- Job: hold a magnetic tape sensor at reading height under a robot's chassis. The same part must also hold a floor-card reader.
- Datum: the chassis plate's underside, 100 mm above the floor, at the plane of the sensor's back face.
- Chassis: two M5 threads, 50 mm to each side of the middle and 18 mm behind the datum plane.
- Sensors: each has two M4 threads in its back, 50 mm to each side and 10 mm below its top. These threads must lie 48 mm below the chassis.
- Tape sensor 180 x 17 x 37 mm, 190 g; card reader 120 x 40 x 32 mm, 170 g.
- The sensor measures a weak magnetic field, which nothing nearby may distort.
- Allow for shocks of 5 g. Dry indoor use.
- 400 a year.

A steel bracket would bend the field that the sensor reads, so this is aluminium. Two screw patterns at right angles call for a plain angle: laser-cut from 2 mm sheet and bent once, with a 2 mm inside radius.

The top flange is 30 mm deep, which leaves about 9 mm of metal behind the M5 holes. The leg hangs 60 mm, 12 mm past the sensor's screws, and so ends 40 mm above the floor. A width of 140 mm leaves about 17 mm outside each hole.

A 5 g shock on the heavier sensor is about 9 N. The sensor's middle hangs 8.5 mm below its screws. At 56.5 mm the shock bends the leg with 0.53 N m over 93 mm³, or 5.6 MPa, so no ribs are needed.

The holes are 5.5 and 4.5 mm, which leaves 0.5 mm of play to set the sensor straight. Both sensors share one hole pattern, so one part serves both.

CAD program (CadQuery, mm):

```python
"""Sensor hanger."""

import cadquery as cq

SIDES = (1, -1)  # right, left: +X points to the robot's back
HANGER_T = 2
HANGER_W = 140
HANGER_TOP = 30
HANGER_H = 60
HANGER_SCREWS = (18, 50, 48)

hanger = (
    cq.Workplane("XZ")
    .polyline([
        (HANGER_TOP, 0),
        (0, 0),
        (0, -HANGER_H),
        (HANGER_T, -HANGER_H),
        (HANGER_T, -HANGER_T),
        (HANGER_TOP, -HANGER_T),
    ])
    .close()
    .extrude(HANGER_W / 2, both=True)
)

# the bend: outside, then inside
hanger = hanger.edges(cq.selectors.NearestToPointSelector((0, 0, 0))).fillet(2 * HANGER_T)
hanger = hanger.edges(cq.selectors.NearestToPointSelector((HANGER_T, 0, -HANGER_T))).fillet(HANGER_T)

top_holes = (
    cq.Workplane("XY")
    .pushPoints([(HANGER_SCREWS[0], side * HANGER_SCREWS[1]) for side in SIDES])
    .circle(5.5 / 2)
    .extrude(2 * HANGER_T, both=True)
)
front_holes = (
    cq.Workplane("YZ")
    .pushPoints([(side * HANGER_SCREWS[1], -HANGER_SCREWS[2]) for side in SIDES])
    .circle(4.5 / 2)
    .extrude(2 * HANGER_T, both=True)
)

result = hanger.cut(top_holes).cut(front_holes)
```
